The lever takes a joint's torque from its bevel wheel to the limb: 110 N m at peak, and up to 153 N m sideways. One design should serve both hips and both knees, left and right, 240 a year.

Datum: the joint's axis and the lever's middle plane, with the limb straight down.
- Shaft: 32 mm seat
- Bevel wheel on one side, encoder ring on the other, their seats 26 apart; the wheel has six M6 screws on a 43 circle and a 54 mm hub
- Limb: begins 52 below the axis; its pocket is 26.06 wide and ends 100 below, its floor 7 in front of the axis; M8 threads at 61 and 85, screwed from the front
- Stop pins, 8 mm: at a hip 32 straight below the axis, at a knee 40 from it and 20° forward
- Knee shroud: two M3 on a front face 25 ahead of the axis, 19 and 28 below

Wheel, shaft and limb meet in one piece of milled 7075, 26 mm wide, so that it fills the limb's pocket with 0.06 mm of play. The pocket's walls then bear the sideways moment, and the two M8 screws, which draw the tongue onto the pocket's floor, carry the joint's torque.

The hub is 54 mm across, like the wheel's. That leaves 2.5 mm of metal on both sides of the six M6 threads. They grip by friction: 110 N m asks 110 / 0.0215 = 5.1 kN of them, and six tight M6 give about 8.

Below the hub the lever narrows to a tongue 18 mm thick. At the upper M8 hole 17 mm of its width remains, and the peak torque gives 110,000 / 918 = 120 MPa. The tongue ends 94 mm below the axis, short of the pocket's end.

All cross holes run right through and both sides are alike, so it fits either hand. Each joint uses only its own stop hole.

CAD program (CadQuery, mm):

```python
"""Output lever of a hip or a knee."""

from math import cos, radians, sin
import cadquery as cq

PIN_PRESS = 0.02
SMALL_THREAD = (3, 6)
WHEEL_PCD = 43
LEVER_W = 26
HUB_R = 27
LEVER_FRONT = 25
LEVER_REAR = 14
LEVER_L = 94
TONGUE_T = 14
TONGUE_FROM = 52
LAP_SCREWS = (61, 85)
SEAT_D = 32
STOP_D = 8
STOP_PINS = {"hip": (32, 0), "knee": (40, -20)}  # radius, and angle from the lever's line
SHROUD_SCREWS = (19, 28)
PITCH = {3: 0.5, 4: 0.7, 5: 0.8, 6: 1, 8: 1.25}
CLEARANCE = {3: 3.4, 4: 4.5, 5: 5.5, 6: 6.6, 8: 9}
LEAD_IN = 0.5


def tapped(body, points, d, deep):
    """A blind thread with its deeper core hole."""
    return (
        body.pushPoints(points).hole(d, deep)
        .pushPoints(points).hole(d - PITCH[d], deep + 2.5 * PITCH[d])
    )


def corners(body, *points):
    """The lever's edges across its width nearest to these (y, z) points."""
    edges = body.edges("|X")
    return body.newObject(
        [edges.edges(cq.selectors.NearestToPointSelector((0, y, z))).val() for y, z in points]
    )


def round_joint(radius, angle):
    """(y, z) of a point at an angle from straight down toward the rear."""
    return radius * sin(radians(angle)), -radius * cos(radians(angle))


side = cq.Workplane("YZ", origin=(LEVER_W / 2, 0, 0))
other_side = cq.Workplane("ZY", origin=(-LEVER_W / 2, 0, 0))
front = cq.Workplane("XZ", origin=(0, -LEVER_FRONT, 0))

arm = (
    cq.Workplane("YZ", origin=(-LEVER_W / 2, 0, 0))
    .polyline([
        (-LEVER_FRONT, 0),
        (-LEVER_FRONT, -LEVER_L),
        (-TONGUE_T / 2, -LEVER_L),
        (-TONGUE_T / 2, 6 - TONGUE_FROM),
        (LEVER_REAR, 6 - TONGUE_FROM),
        (LEVER_REAR, 0),
    ])
    .close()
    .extrude(LEVER_W)
)
lever = cq.Workplane("YZ", origin=(-LEVER_W / 2, 0, 0)).circle(HUB_R).extrude(LEVER_W).union(arm)
lever = corners(lever, (-LEVER_FRONT, -11), (LEVER_REAR, -24)).fillet(8)
lever = corners(lever, (-TONGUE_T / 2, 6 - TONGUE_FROM)).fillet(5.5)
lever = corners(lever, (-LEVER_FRONT, -LEVER_L), (LEVER_REAR, -TONGUE_FROM)).fillet(3)

for face in (other_side, side):
    lever = lever.copyWorkplane(face).pushPoints([(0, 0)]).cskHole(SEAT_D, SEAT_D + 2 * LEAD_IN, 90)

lever = lever.copyWorkplane(side).polarArray(WHEEL_PCD / 2, 0, 360, 6).hole(6)
lever = lever.copyWorkplane(front).pushPoints([(0, -z) for z in LAP_SCREWS]).hole(CLEARANCE[8])
lever = (
    lever.copyWorkplane(side)
    .pushPoints([round_joint(*pin) for pin in STOP_PINS.values()])
    .hole(STOP_D - PIN_PRESS)
)
lever = tapped(lever.copyWorkplane(front), [(0, -z) for z in SHROUD_SCREWS], *SMALL_THREAD)

result = lever
```
